- Fills the space between a hinge shaft and the torsion spring coiled round it, so that the coil stays centred as the lid turns through 60°.
- Shaft: 3.96 mm diameter, turning with the lid.
- Coil: 1 mm wire, 7.0 mm inside diameter at its tightest, with the lid shut; it grows as the lid opens.
- Along the shaft, from the end face of a bronze bush as datum: the coil's wire reaches to 7.7 mm, and a steel lever turning with the shaft begins at 8.0 mm.
- Load: only the coil's sideways push; its torque of about 115 N·mm goes into the lid and deck through its legs.
- Some damping grease from the hinge may reach it; -10 to 50 °C.
- 3,000 a year.

Shaft and coil both move against this piece, so I want a plastic that slides on steel without care: acetal. The shape needs nothing but a plain tube, turned and drilled from rod.

The bore is 4.3 mm, 0.34 over the shaft, so the sleeve can float and the shaft slips through at assembly. The outside is 6.5 mm. That leaves 0.25 all round inside the coil at its tightest; a sleeve close to 7 mm would be gripped by the spring just as the lid shuts, and the spring would lose torque in friction.

The length is 7.6 mm in a space of 8.0. The 0.4 of end play keeps it from being pinched between bush and lever, and it still supports all but the last trace of the coil.

The part in FreeCAD (millimetres):

```python
"""Spring sleeve."""

import FreeCAD as App
import Part
from FreeCAD import Vector

SLEEVE_D = 6.5
SLEEVE_BORE = 4.3
SLEEVE_L = 7.6

sleeve = Part.makeCylinder(SLEEVE_D / 2, SLEEVE_L)
bore = Part.makeCylinder(SLEEVE_BORE / 2, SLEEVE_L)

result = sleeve.cut(bore)
Part.show(result)
```
